Solvent-wet columns are stored in a clear plastic tube, 23 mm outside, which must show a hazard warning. The print needs 45 mm along the tube and 16 mm round it, and should be readable without turning the tube. Measured from one end, a lid covers the first 15.5 mm and another label starts at 100 mm. The tube is handled and wiped often; 5,000 are labelled a year.

Reading it in one view limits how far the label may go round. At 95° it takes 19 mm of the circumference, which holds the 16 mm print with a margin, and both edges stay in sight from the front. Along the tube it is 49 mm long. Placed from 32 mm, it ends at 81 mm, clear of both the lid and the next label.

The material is adhesive polyester film, 0.1 mm thick, which bends easily to the 11.5 mm radius and stands up to wiping. It is die-cut, so rounded corners need no extra operation. They have a 2 mm radius, because a square corner is the first place that a rubbing hand lifts.

The part in build123d (millimetres):

```python
"""Warning label. z = 0 is the label's own end, 32 mm from the end of the tube that the lid covers."""

from build123d import *

FILM_T = 0.1
STORE_D = 23
STICKER_R = 2
WARNING_L = 49
WARNING_ANGLE = 95


def sticker(length, angle):
    """Film laid round the storage tube over an angle, centred on +x, from z = 0."""
    with BuildPart() as film:
        with BuildSketch(Plane.XZ.rotated((0, 0, -angle / 2))):
            with Locations((STORE_D / 2, 0)):
                Rectangle(FILM_T, length, align=(Align.MIN, Align.MIN))
        revolve(axis=Axis.Z, revolution_arc=angle)
    return film.part


with BuildPart() as label:
    add(sticker(WARNING_L, 180))
    for side, edge in ((-1, Align.MIN), (1, Align.MAX)):
        with BuildSketch(Plane.YZ.rotated((0, 0, side * WARNING_ANGLE / 2))):
            RectangleRounded(STORE_D, WARNING_L, STICKER_R, align=(edge, Align.MIN))
        extrude(amount=STORE_D, both=True, mode=Mode.INTERSECT)

result = label.part
```
